This part holds a robot arm on its bench. Datum: bench z = 0, base axis z.

- Bench: four M8 socket screws on a 132 mm circle at 45°, driven from above; two 8 mm pins on that circle at 0° and 180°.
- Base joint: parting plane z = 93, rim 83 to 93 mm across, 20 face teeth with 30° flanks, one double tooth at 0°. A V-clamp, 12 wide and 114 across, grips 30° flanks down to an 88 mm neck. A 116 mm rubber band needs a shoulder at z = 86.5. The joint's hub reaches down to z = 87.6.
- Supply cable: M20 gland, level, at z = 24 on +y.
- Inside: a plug, an M4 earth screw, and a wire holder on two M3 pillars at radius 30, 120° and 240°.
- Below: a cover, 120 × 1.5 mm, four M3 screws at radius 56.8, every 90° from 20°.

Overload is 242 N m, twisting or tilting. IP54. 4,000 a year.

A tilt of 242 N m loads the worst bolt with 242 / 0.132 = 1.8 kN, so access and the interfaces shape this part more than strength. I forge a cup in 6061-T6, with 4° draft inside, and turn and mill its seats. That leaves little to cut away and gives sound metal for teeth and threads.

The outside stands upright at Ø149 for the first 18 mm, then narrows as a cone to Ø116 under the clamp. Four V-shaped pockets in it let a key come straight down on the bolts. The heads sink flush with the pocket floors at z = 23, on seats 15 mm above the bench. Between pocket and inner room 6 mm of wall remains there.

A 10 mm web at z = 70 to 80 carries the earth screw and the pillars, with a 52 mm hole for the wires. It stays 7.6 mm below the joint's hub. A flat on the side seats the gland. One pin has a round hole and the other a slot 1.2 mm longer, so the bench's pin distance may vary.

The part in CadQuery (millimetres):

```python
"""Foot."""

from math import cos, pi, radians, sin, tan
import cadquery as cq

SHOULDER_HEIGHT = 162.5
WIDE_R, WIDE_RIM, WIDE_NECK, WIDE_BORE, WIDE_TEETH = 58, 46.5, 44, 41.5, 20  # under the flat rings
CLAMP_ROOM = 6.5
FLANK, TOOTH_TIP, RIM_EDGE, KEY_DEPTH = 30, 1.2, 3.2, 1.4
LARGE_END = -63
SMALL_POST_R, SMALL_BRIDGE_POSTS = 30, (60, 300)
FOOT_R, FOOT_SKIRT, FOOT_CONE, FOOT_BOLT_R, FOOT_HOLE, FOOT_SINK, FOOT_SEAT = 74.5, 19, 81, 66, 8.5, 13.5, 15
FOOT_BOLTS = (45, 135, 225, 315)
FOOT_POCKET, FOOT_POCKET_R, FOOT_POCKET_ANGLE, FOOT_POCKET_Z = 8.3, 67, 55, 23
FOOT_PIN, FOOT_PIN_SLOT, FOOT_PIN_LEAD = 8, 1.2, 0.5
FOOT_ROOM, FOOT_WEB, FOOT_WEB_HOLE, FORGE_DRAFT = 54, (70, 80), 26, 4
COVER_R = 60
COVER_SEAT = 4
COVER_SCREW_R = 56.8
GLAND_Z = 24
GLAND_FACE = 68
GLAND_SPOT = 30
EARTH_AT = (0, -36)
FOOT_PARTING = SHOULDER_HEIGHT + LARGE_END - CLAMP_ROOM


def slope(degrees):
    return tan(radians(degrees))


def polar(r, degrees):
    return (r * cos(radians(degrees)), r * sin(radians(degrees)))


def spaced(count, start=0):
    return [start + 360 * k / count for k in range(count)]


def outline(corners):
    """A closed sketch through corners (x, y); a third entry breaks the corner, as on a drawing: "C0.5" or "R3"."""
    points = [c[:2] for c in corners]
    sketch = cq.Sketch().polygon([*points, points[0]])
    for x, y, *broken in corners:
        if broken:
            size = float(broken[0][1:])
            sketch.vertices(cq.selectors.NearestToPointSelector((x, y, 0)))
            if broken[0][0] == "C":
                sketch.chamfer(size)
            else:
                sketch.fillet(size)
            sketch.reset()
    return sketch


def rim_section():
    """From the bore over the toothed rim to the foot of the neck."""
    neck = RIM_EDGE + (WIDE_RIM - WIDE_NECK) * slope(FLANK)
    return [
        (WIDE_BORE, FOOT_PARTING + TOOTH_TIP),
        (WIDE_RIM, FOOT_PARTING + TOOTH_TIP, "C0.3"),
        (WIDE_RIM, FOOT_PARTING - RIM_EDGE),
        (WIDE_NECK, FOOT_PARTING - neck),
        (WIDE_NECK, FOOT_PARTING - CLAMP_ROOM),
    ]


def gap_depth(r):
    return r * slope(90 / WIDE_TEETH) * slope(FLANK)


def foot_room_r(z):
    return FOOT_ROOM - (z - COVER_SEAT) * slope(FORGE_DRAFT)


def foot_section():
    low, high = FOOT_WEB
    return [
        (FOOT_WEB_HOLE, high, "C1"),
        (WIDE_BORE, high),
        *rim_section(),
        (WIDE_R, FOOT_PARTING - CLAMP_ROOM, "C0.3"),
        (WIDE_R, FOOT_CONE, "R10"),
        (FOOT_R, FOOT_SKIRT - 1, "R6"),
        (FOOT_R, 0, "C0.6"),
        (COVER_R + 0.3, 0),
        (COVER_R + 0.3, COVER_SEAT),
        (FOOT_ROOM, COVER_SEAT),
        (foot_room_r(low), low, "R5"),
        (FOOT_WEB_HOLE, low, "C1"),
    ]


GLAND = cq.Plane(origin=(0, GLAND_FACE, GLAND_Z), xDir=(1, 0, 0), normal=(0, 1, 0))

foot = cq.Workplane("XZ").placeSketch(outline(foot_section())).revolve(360, (0, 0, 0), (0, 1, 0))

# tooth gaps, and the hollow for the tooth of double width
start, run = WIDE_BORE - 2, WIDE_RIM - WIDE_BORE + 3
root, above = gap_depth(start), 1.7
half = (root + above) / slope(FLANK)
gap_wire = cq.Wire.makePolygon(
    [
        cq.Vector(start, 0, FOOT_PARTING - root),
        cq.Vector(start, half, FOOT_PARTING + above),
        cq.Vector(start, -half, FOOT_PARTING + above),
    ],
    close=True,
)
gap = cq.Workplane(obj=cq.Solid.extrudeLinear(cq.Face.makeFromWires(gap_wire), cq.Vector(run, 0, -gap_depth(run))))
for angle in spaced(WIDE_TEETH, 180 / WIDE_TEETH):
    foot = foot.cut(gap.rotate((0, 0, 0), (0, 0, 1), angle))
key_width = (WIDE_BORE + WIDE_RIM) * sin(pi / WIDE_TEETH)
foot = foot.cut(
    cq.Workplane("XY", origin=(start + run / 2, 0, FOOT_PARTING - KEY_DEPTH))
    .box(run, key_width, 3, centered=(True, True, False))
)

# bolt pockets and holes
apex = FOOT_POCKET_R - FOOT_POCKET / sin(radians(FOOT_POCKET_ANGLE))
pocket = (
    cq.Workplane("XY", origin=(0, 0, FOOT_POCKET_Z))
    .placeSketch(outline([
        (apex, 0, f"R{FOOT_POCKET}"),
        *[(apex + 25, side * 25 * slope(FOOT_POCKET_ANGLE)) for side in (-1, 1)],
    ]))
    .extrude(FOOT_CONE)
)
for angle in FOOT_BOLTS:
    foot = foot.cut(pocket.rotate((0, 0, 0), (0, 0, 1), angle))
foot = (
    foot.copyWorkplane(cq.Workplane("XY", origin=(0, 0, FOOT_POCKET_Z)))
    .pushPoints([polar(FOOT_BOLT_R, a) for a in FOOT_BOLTS])
    .cboreHole(FOOT_HOLE, FOOT_SINK, FOOT_POCKET_Z - FOOT_SEAT)
)

# hole and slot for two 8 mm locating pins
foot = (
    foot.cut(cq.Workplane("XY").pushPoints([(FOOT_BOLT_R, 0)]).circle(FOOT_PIN / 2).extrude(FOOT_PIN))
    .cut(cq.Workplane("XY").pushPoints([(-FOOT_BOLT_R, 0)]).slot2D(FOOT_PIN_SLOT + FOOT_PIN, FOOT_PIN).extrude(FOOT_PIN))
    .edges("<Z")
    .filter(lambda e: abs(e.Center().x) > COVER_R)
    .chamfer(FOOT_PIN_LEAD)
)

# cover screws
foot = foot.cut(
    cq.Workplane("XY", origin=(0, 0, COVER_SEAT))
    .pushPoints([polar(COVER_SCREW_R, a) for a in spaced(4, 20)])
    .circle(1.5)
    .extrude(8)
)

# earth screw
web = cq.Workplane("XY", origin=(0, 0, FOOT_WEB[0]))
foot = foot.cut(web.pushPoints([EARTH_AT]).circle(2).extrude(FOOT_WEB[1] - FOOT_WEB[0]))

# A small wire bridge hangs from the web here: it holds the twisting wires on the base's axis, short of their plug.
foot = foot.cut(
    cq.Workplane("XY", origin=(0, 0, FOOT_WEB[0]))
    .pushPoints([polar(SMALL_POST_R, 180 - a) for a in SMALL_BRIDGE_POSTS])
    .circle(1.5)
    .extrude(FOOT_WEB[1] - FOOT_WEB[0])
)

foot = foot.cut(cq.Workplane(GLAND).circle(GLAND_SPOT / 2).extrude(10))
foot = foot.cut(cq.Workplane(GLAND).circle(10).extrude(-25))  # M20 x 1.5 cable gland

result = foot
```
